One worm closes both fingers of a robot gripper by turning two worm wheels, one on each side of it. The grip must hold when the power goes off.

Positions are along the worm's axis, from the line between the two wheels' centres:
- Wheels: module 1, 20 teeth, right-hand single start, centres 16 mm either side of the axis, 22 mm across the tips.
- Gearmotor face at -16 mm; its 6 mm shaft reaches to -2 mm, with a 2 mm key from -10 to -4 mm. This shaft carries that end.
- A thrust bearing, 5 x 15 mm, lies from 9 to 13 mm, and a plain bush with a 5 mm bore from 13 to 17 mm.
- Up to 15 N m on each wheel, both pushing the worm toward the thrust bearing.
- Greased, but open to dust. Two a year.

The centres leave 2 x 16 - 20 = 12 mm for the worm's pitch diameter. Its lead angle is then atan(1/12) = 4.8 degrees, low enough for the grip to hold without a brake.

Each wheel pushes with 15 / 0.010 = 1.5 kN, so 3 kN goes into the thrust bearing. The end of the thread, 14 mm across, can't bear on it directly: the groove runs out through that face, which is whole only to 9.5 mm across, and outside that the bearing's 1 mm washer would lie partly over the open groove. So the thread ends at 7 mm, and a hardened and ground ring, 5 x 14 x 2 mm, fills the gap to the bearing. It is a loose piece, made with the worm and slipped on before the bearing; no wider than the thread, it clears the wheels. A journal of 4.98 mm, 10 mm long, runs on through ring and bearing into the bush.

The thread runs from -10 to 7 mm. The wheels' tips engage it over about 6 mm each side of the middle, so it is long enough.

The motor's shaft enters a 6.03 mm bore, 10 mm deep, with a keyway and room for retaining compound. Over the keyway's corners only about 0.6 mm is left at the thread's root; that is the weak section.

It is turned and threaded from 42CrMo4, then hardened on thread and journal against dust, and the journal is ground. The keyway ends blind in the bore, with no run-out for a slotting tool, so it is spark-eroded.

The model, in build123d:

```python
"""Grip worm. Its origin lies between the two wheels. The gearhead carries one end, and its journal runs in the plain bush."""

from collections import namedtuple
from math import pi, radians, tan
from build123d import *

KEYS = {6: (2, 2, 1.2), 10: (3, 3, 1.8), 12: (4, 4, 2.5), 17: (5, 5, 3), 20: (6, 6, 3.5), 25: (8, 7, 4), 30: (8, 7, 4)}  # DIN 6885: shaft: width, height, depth in the shaft
LEAD_IN = 0.5
BONDED = 0.03  # play for retaining compound
Motor = namedtuple("Motor", "steps pilot screw spots shaft reach key")  # steps: gearhead, motor, brake and encoder, as far as it has them, each (diameter, length)
GRIP_MOTOR = Motor(((22, 35), (22, 45), (20, 6)), (12, 2), 3, (2, 17, 90), 6, 14, (6, 12))
WormSet = namedtuple("WormSet", "module teeth worm_d face hub hub_d bore half thread front rear rim short", defaults=(1.25, 0))
GRIP_SET = WormSet(1, 20, 12, 10, 10, None, 4.05, 0, 20, None, None)
INNER_PIVOT = (246, 16)
GRIP_MOTOR_X = 230
THRUST_BEARING, KEEPER_BUSH = (5, 15, 4), (5, 7, 4)  # AXK 0515 with two AS washers
THRUST_RING = (5, 14, 2)  # loose, hardened and ground: it backs the bearing's washer over the groove's open end


def on(way, level, spots=((0, 0),)):
    """Places on the face that looks toward way ("+Z", "-X", ...); a spot is the other two coordinates, in the order x, y, z."""
    axis = "XYZ".index(way[1])
    normal = [int(way[0] + "1") * (k == axis) for k in range(3)]
    return [Plane((*spot[:axis], level, *spot[axis:]), z_dir=normal).location for spot in spots]


def spun(profile):
    """The solid of a closed (radius, z) profile."""
    return Solid.revolve(Face(Wire.make_polygon([(r, 0, z) for r, z in profile])), 360, Axis.Z)


def sink(places, *profile):
    tool = spun([(0, 0), *((r, -depth) for r, depth in profile), (0, -profile[-1][1])] if profile[-1][0] else [(0, 0), *((r, -depth) for r, depth in profile)])
    add([place * tool for place in places], mode=Mode.SUBTRACT)


def seat(places, d, depth):
    """A bore that fits, with its lead-in."""
    sink(places, (d / 2 + LEAD_IN, 0), (d / 2, LEAD_IN), (d / 2, depth))


def turned(start, outside, inside=(), edge=LEAD_IN):
    """Revolves steps (diameter, up to z) that begin at z = start, and chamfers their outer corners."""
    def flank(steps):
        return [(d / 2, z) for (d, end), begin in zip(steps, (start, *(s[1] for s in steps))) for z in (begin, end)]
    points = flank(outside) + flank(inside or ((0, outside[-1][1]),))[::-1]
    profile = []
    for before, here, after in zip(points[-1:] + points, points, points[1:] + points[:1]):
        a, b = Vector(before) - Vector(here), Vector(after) - Vector(here)
        size = min(edge, a.length / 3, b.length / 3)
        convex = here[0] > 0 and b.cross(a).Z > 0 and size > 0.1
        profile += [tuple(Vector(here) + v.normalized() * size)[:2] for v in (a, b)] if convex else [here]
    add(spun(profile))


def block(x, y, z, radius=0, mode=Mode.ADD):
    """A block between the limits x, y and z, with its edges along z rounded."""
    with BuildSketch(Plane.XY.offset(z[0])) as plan:
        with Locations((sum(x) / 2, sum(y) / 2)):
            RectangleRounded(x[1] - x[0], y[1] - y[0], radius) if radius else Rectangle(x[1] - x[0], y[1] - y[0])
    extrude(plan.sketch, amount=z[1] - z[0], mode=mode)


def pocket(x, y, z, radius=0):
    block(x, y, z, radius, Mode.SUBTRACT)


def keyway(d, z, count=1):
    """In a hub's bore, toward +x; a second one lies opposite."""
    w, h, t = KEYS[d]
    reach = d / 2 + h - t + 0.2
    pocket((reach * (1 - count), reach), (-w / 2, w / 2), z)


def worm_groove(worm_set):
    """Half widths of a worm's groove at its root and just over its tip, each with its radius."""
    m, r = worm_set.module, worm_set.worm_d / 2
    return [(r + h * m, pi * m / 4 + h * m * tan(radians(20))) for h in (-1.25, 1.1)]


def worm_thread(worm_set):
    """Cuts a single right-hand start, whose groove passes +x at z = 0."""
    lead = pi * worm_set.module
    (r0, w0), (r1, w1) = worm_groove(worm_set)
    section = Face(Wire.make_polygon([(r0, 0, -w0), (r1, 0, -w1), (r1, 0, w1), (r0, 0, w0)]))
    turn = Solid.sweep(section, Wire([Edge.make_helix(lead, lead, r0)]), is_frenet=True)
    count = int((worm_set.thread / 2 + w1) / lead) + 1
    for k in range(-count, count):
        add(Pos(0, 0, k * lead) * turn, mode=Mode.SUBTRACT)


PALM_FACE = GRIP_MOTOR_X + 3
GRIP_WORM_X, GRIP_WORM_BORE = (PALM_FACE + 3, PALM_FACE + 22), 10

start, end = (x - INNER_PIVOT[0] for x in GRIP_WORM_X)
with BuildPart() as shaft:
    turned(start, ((GRIP_SET.worm_d + 2 * GRIP_SET.module, end - THRUST_RING[2]), (KEEPER_BUSH[0] - 0.02, end + THRUST_BEARING[2] + KEEPER_BUSH[2])), edge=0.3)
    worm_thread(GRIP_SET)
    seat(on("-Z", start), GRIP_MOTOR.shaft + BONDED, GRIP_WORM_BORE)
    keyway(GRIP_MOTOR.shaft, (start, start + GRIP_WORM_BORE - 3))

result = shaft.part
```
